Open tray for four AA cells (14.5 x 50.5 mm) side by side in series, on a school robot. Datum: centre of the underside, X along the cells.

- Deck: M3 screws at (0, ±23.25), nuts below. Room: x ±39, y ±32.5.
- Contacts on the cells' axes: brass eyelets with a 2.8 mm shank, riveted through the end walls. Three plus contacts stand 1 mm off the wall, the fourth 0.4.
- Springs of 0.6 mm wire, 7.6 mm across, need 3.7 mm behind the longest cell and press with up to 8 N. Three are each joined by a wire to the next cell's eyelet, 15.5 mm away.
- Two leads end in ring tags, 5.4 x 0.3 mm, under the terminals' eyelets, with a 2 mm crimp 5 mm off centre that must not turn. The car has two trays: the crimps lie toward +Y in one and toward -Y in the other.
- Pupils snap cells in and lift them out by finger; cells stay in when the car overturns.
- 4,000 a year.

Walls that bend at every change of cells suggest polypropylene, injection moulded. Inside, the length is 50.5 + 3.7 + 1 = 55.2 mm; with 1.4 mm end walls the tray is 58 mm long and 63.5 wide.

The outer walls curl in over the cells, and the dividers carry barbs. Both leave a gap of 13.3 mm above the 14.5 mm cell's middle, so it snaps past 0.6 mm a side. Slits free the curls from the stiff end walls. Windows in the floor let the mould reach under curls and barbs. Notches in the side walls and dips in the dividers let a finger in.

At each plus contact a ramp leads the cell's end onto the eyelet. Shallow cradles on the end walls hold the springs in place for riveting, and gaps in the dividers pass their links. Pairs of ribs outside keep the crimps from turning. The screws are countersunk, because the cells lie almost on the floor.

CAD program (build123d, mm):

```python
"""Holder tray."""

from math import radians, tan
from build123d import *

DRAFT, BORE_DRAFT = 1, 0.5
ON_BASE = (Align.CENTER, Align.CENTER, Align.MIN)
FIX_D = 3.3
LEAD_IN = 0.3
END_PLAY = 0.1
TRAY_L = 58
TRAY_W = 63.5
TRAY_H = 16
TRAY_R = 7
TRAY_FLOOR, TRAY_WALL, SIDE_H, BAY_PITCH, CELL_Z = 2, 1.4, 12.6, 15.5, 9.3
DIVIDER_T, DIVIDER_H, DIVIDER_DIP, DIVIDER_XS = 0.75, 13.5, 8, (13, 20)
FINGER_W, FINGER_Z, FINGER_FLARE = 13.5, 6, 5
SLIT_W, SLIT_Z = 1.2, 7  # frees the curled top of each side wall from the end walls
GRIP_GAP, GRIP_ROOT, CURL_Z = 13.3, 10, 12.4  # a cell snaps in under the curled side walls and the dividers' barbs
BARB_XS, BARB_Z, BARB_TOP_W = (20, 23.5), 12.9, 1.6
RAMP_W, RAMP_Z = 4, 12.1  # a ramp leads the cell's plus end onto its eyelet, 16 degrees off upright at three contacts and 7.5 at the fourth
CORE_W = 1.4  # windows in the floor let the mould form the undersides of curls, barbs and ramps
LINK_GAP, SLOT_W, SLOT_H = 1.8, 1.6, 6
CRADLE_T, CRADLE_W, CRADLE_PLAY = 0.5, 1, 0.1  # cradles on the end walls place each spring for its eyelet
CORNER_RIB, CORNER_RIB_T, LEAD_HOLE_AT = (5, 5), 1, (18.5, 13.7)
EYELET_D = 2.8
EYELET_LIP = 0.4
SEAT_D, SEAT_DEPTH, PEEP_D = 6, 0.3, 1.6
TAG_T = 0.3
TAG_SEAT_D = 7.4
CRIMP_D = 2
JAW_AT, JAW_L, JAW_T, JAW_H = 5, 2.5, 1, 1.8  # pairs of ribs beside each terminal hold the tag's crimp
COUNTERSINK_D = 6.3
WIRE_D = 0.6
EYE_R = 1.8
LINK_COILS = (3.3, 3.3, 3.2, 3.1, 3.1, 3, 2.9, 2.8, 2.7, 2.4)  # radius of each half turn
END_COILS = (2.6, 3.5, 3.5, 3.5, 3.5, 3.5, 3.5, 3.5, 3.5, 3.3)  # wide enough to pass the eyelet's flange
BAYS = [BAY_PITCH * (k - 1.5) for k in range(4)]
WALL_X = TRAY_L / 2 - TRAY_WALL


def rod(d, z0, z1, mode=Mode.ADD):
    with Locations((0, 0, min(z0, z1))):
        Cylinder(d / 2, abs(z1 - z0), align=ON_BASE, mode=mode)


EYELETS = [(1, 0), (-1, 1), (1, 2)]  # end and bay of each eyelet that holds a link spring for the next bay
TERMINALS = [(-1, 0), (-1, 3)]  # minus, plus
PLUS_CONTACTS = [(*at, WIRE_D + EYELET_LIP) for at in EYELETS] + [(*TERMINALS[1], EYELET_LIP)]  # end, bay, and how far the flange stands off the wall


def end_wall(end, y, x=WALL_X):
    """A place on the inside of an end wall, with Z into the bay and X toward the next bay."""
    return Plane((end * x, y, CELL_Z), x_dir=(0, 1, 0), z_dir=(-end, 0, 0)).location


def link_floor(end):
    """Height of the ledge on which a spring's link lies where it crosses a divider."""
    return CELL_Z + end * (EYE_R + LINK_COILS[0]) / 2 - WIRE_D / 2 - CRADLE_PLAY


def notch(x, z, width, flare):
    """A notch in XZ that is width wide at its floor z, and opens upward."""
    wider = TRAY_H * tan(radians(flare))
    with BuildSketch(Plane.XZ, mode=Mode.PRIVATE) as opening:
        Polygon((x - width / 2, z), (x + width / 2, z), (x + width / 2 + wider, z + TRAY_H), (x - width / 2 - wider, z + TRAY_H), align=None)
    return opening.sketch


def tray_divider(end):
    """A divider with a barb toward each end, and a gap at one end wall for the spring's link."""
    root, barb = DIVIDER_T / 2 + (DIVIDER_H - TRAY_FLOOR) * tan(radians(BORE_DRAFT)), (BAY_PITCH - GRIP_GAP) / 2
    with BuildPart(mode=Mode.PRIVATE) as divider:
        with BuildSketch(Plane.YZ):
            Polygon((-root, TRAY_FLOOR), (root, TRAY_FLOOR), (DIVIDER_T / 2, DIVIDER_H), (-DIVIDER_T / 2, DIVIDER_H), align=None)
        extrude(amount=WALL_X + TRAY_WALL / 4, both=True)
        with BuildSketch(Plane.XZ):
            Polygon((-DIVIDER_XS[0], DIVIDER_DIP), (DIVIDER_XS[0], DIVIDER_DIP), (DIVIDER_XS[1], DIVIDER_H), (-DIVIDER_XS[1], DIVIDER_H), align=None)
        extrude(amount=DIVIDER_T, both=True, mode=Mode.SUBTRACT)
        extrude(notch(end * WALL_X, link_floor(end), 2 * LINK_GAP, DRAFT), amount=DIVIDER_T, both=True, mode=Mode.SUBTRACT)
        with BuildSketch(Plane.YZ.offset(BARB_XS[0]), Plane.YZ.offset(-BARB_XS[1])):
            Polygon((-barb, GRIP_ROOT), (barb, GRIP_ROOT), (barb, BARB_Z), (BARB_TOP_W / 2, DIVIDER_H), (-BARB_TOP_W / 2, DIVIDER_H), (-barb, BARB_Z), align=None)
        extrude(amount=BARB_XS[1] - BARB_XS[0])
    return divider.part


def spring_cradle(end, y, r, sides):
    """A pad on an end wall, with a round seat for wire that is coiled to radius r; it stands to one side of y or to both."""
    seat = r + WIRE_D / 2 + CRADLE_PLAY
    with BuildPart(mode=Mode.PRIVATE) as cradle:
        with BuildSketch(Plane.YZ.offset(end * WALL_X)):
            with Locations(*[(y + side * (seat + CRADLE_W) / 2, TRAY_FLOOR) for side in sides]):
                Rectangle(seat + CRADLE_W, CELL_Z - TRAY_FLOOR, align=(Align.CENTER, Align.MIN))
            with Locations((y, CELL_Z)):
                Circle(seat, mode=Mode.SUBTRACT)
        extrude(amount=CRADLE_T + END_PLAY, both=True)
        split(bisect_by=Plane((end * (WALL_X - CRADLE_T), y, CELL_Z), z_dir=(end, 0, -tan(radians(BORE_DRAFT)))))
    return cradle.part


def tray_windows():
    """The shafts that run up from the underside to the curls, barbs and ramps."""
    slope, face = tan(radians(BORE_DRAFT)), (BAY_PITCH - DIVIDER_T) / 2
    with BuildPart(mode=Mode.PRIVATE) as windows:
        for y in BAYS:
            for side in (1, -1):
                outer = abs(y + side * BAY_PITCH) > TRAY_W / 2
                (x0, x1), top, wall = ((FINGER_W / 2, WALL_X - SLIT_W), CURL_Z, face + END_PLAY / 2) if outer else (BARB_XS, BARB_Z, face - END_PLAY / 2)
                outline = [(face - CORE_W, 0), (wall + GRIP_ROOT * slope, 0), (wall, GRIP_ROOT), (GRIP_GAP / 2, top), (face - CORE_W + top * slope, top)]
                with BuildSketch(Plane.YZ.offset(x0), Plane.YZ.offset(-x1)):
                    Polygon(*[(y + side * u, z) for u, z in outline][::side], align=None)
                extrude(amount=x1 - x0)
        for end, bay, _ in PLUS_CONTACTS:
            with BuildSketch(Plane.XZ.offset(-BAYS[bay])), Locations((end * (WALL_X - CORE_W / 2), 0)):
                Trapezoid(CORE_W + 2 * CELL_Z * slope, RAMP_Z, 90 - BORE_DRAFT, align=(Align.CENTER, Align.MIN))
            extrude(amount=RAMP_W / 2, both=True)
    return windows.part


slope, side_wall = tan(radians(BORE_DRAFT)), BAYS[3] + (BAY_PITCH - DIVIDER_T) / 2
with BuildSketch(Plane.YZ) as outline:
    Trapezoid(TRAY_W, TRAY_H, 90 - DRAFT, align=(Align.CENTER, Align.MIN))
    fillet(outline.vertices().group_by(Axis.Y)[-1], TRAY_R)
with BuildPart() as curls:  # the tops of the side walls lean in over the outer cells
    with BuildSketch(Plane.YZ):
        add(outline.sketch_local)
        with Locations((0, SLIT_Z)):
            Rectangle(2 * TRAY_W, SIDE_H - SLIT_Z, align=(Align.CENTER, Align.MIN), mode=Mode.INTERSECT)
        Rectangle(2 * BAYS[3] + GRIP_GAP, 3 * TRAY_H, mode=Mode.SUBTRACT)
    extrude(amount=WALL_X, both=True)
    for end in (1, -1):
        extrude(notch(end * WALL_X, SLIT_Z, 2 * SLIT_W, DRAFT), amount=TRAY_W, both=True, mode=Mode.SUBTRACT)
with BuildPart() as tray:
    extrude(outline.sketch, amount=TRAY_L / 2, both=True)
    for z, half in ((TRAY_FLOOR, side_wall - (CELL_Z - TRAY_FLOOR) * slope), (SLIT_Z, TRAY_W)):
        with BuildSketch(Plane.XY.offset(z)):
            Rectangle(2 * (WALL_X - (CELL_Z - z) * slope), 2 * half)
        extrude(amount=TRAY_H, taper=-BORE_DRAFT, mode=Mode.SUBTRACT)
    add(curls.part)
    extrude(notch(0, FINGER_Z, FINGER_W, FINGER_FLARE), amount=TRAY_W, both=True, mode=Mode.SUBTRACT)
    for end, bay in EYELETS:
        with Locations((0, BAYS[bay] + BAY_PITCH / 2, 0)):
            add(tray_divider(end))
        add(spring_cradle(end, BAYS[bay], EYE_R, [-1]))
        add(spring_cradle(end, BAYS[bay + 1], LINK_COILS[0], [1]))
    add(spring_cradle(-1, BAYS[0] + END_COILS[0] - EYE_R, END_COILS[0], [1, -1]))
    with BuildSketch(Plane.YZ.offset(-WALL_X)), Locations((side_wall, TRAY_FLOOR)):  # corner rib beside the plus terminal
        Polygon((-CORNER_RIB[0], 0), (LEAD_IN, 0), (LEAD_IN, CORNER_RIB[1]), align=None)
    extrude(amount=CORNER_RIB_T, both=True)
    for end, bay, proud in PLUS_CONTACTS:
        ramp = [(LEAD_IN, CELL_Z / 2), (LEAD_IN, TRAY_H - END_PLAY), (END_PLAY, TRAY_H - END_PLAY), (-proud, RAMP_Z), (-proud, CELL_Z / 2)]
        with BuildSketch(Plane.XZ.offset(-BAYS[bay])):
            Polygon(*[(end * (WALL_X + u), z) for u, z in ramp][::end], align=None)
        extrude(amount=RAMP_W / 2, both=True)
    add(tray_windows(), mode=Mode.SUBTRACT)
    with BuildSketch(Plane.YZ.offset(-TRAY_L / 2)):
        with Locations((0, link_floor(-1))):
            Rectangle(SLOT_W, SLOT_H, align=(Align.CENTER, Align.MIN))
        with Locations(LEAD_HOLE_AT):
            Circle(PEEP_D / 2)
    extrude(amount=TRAY_WALL + LEAD_IN, mode=Mode.SUBTRACT)
    for end in (1, -1):
        for bay, y in enumerate(BAYS):
            seat_d, depth = (TAG_SEAT_D, SEAT_DEPTH + TAG_T) if (end, bay) in TERMINALS else (SEAT_D, SEAT_DEPTH)
            with Locations(end_wall(end, y)):
                rod(EYELET_D if (end, bay) in EYELETS + TERMINALS else PEEP_D, -TRAY_WALL, 1, Mode.SUBTRACT)
                rod(seat_d, -TRAY_WALL, depth - TRAY_WALL, Mode.SUBTRACT)
    with BuildSketch(Plane.YZ.offset(-TRAY_L / 2)), Locations(*[(BAYS[bay], CELL_Z) for _, bay in TERMINALS]):
        with GridLocations(2 * JAW_AT, CRIMP_D + JAW_T, 2, 2):
            Rectangle(JAW_L, JAW_T)
    extrude(amount=-JAW_H)
    with Locations((0, BAYS[0], TRAY_FLOOR), (0, BAYS[3], TRAY_FLOOR)):
        CounterSinkHole(FIX_D / 2, COUNTERSINK_D / 2, counter_sink_angle=90)

result = tray.part
```
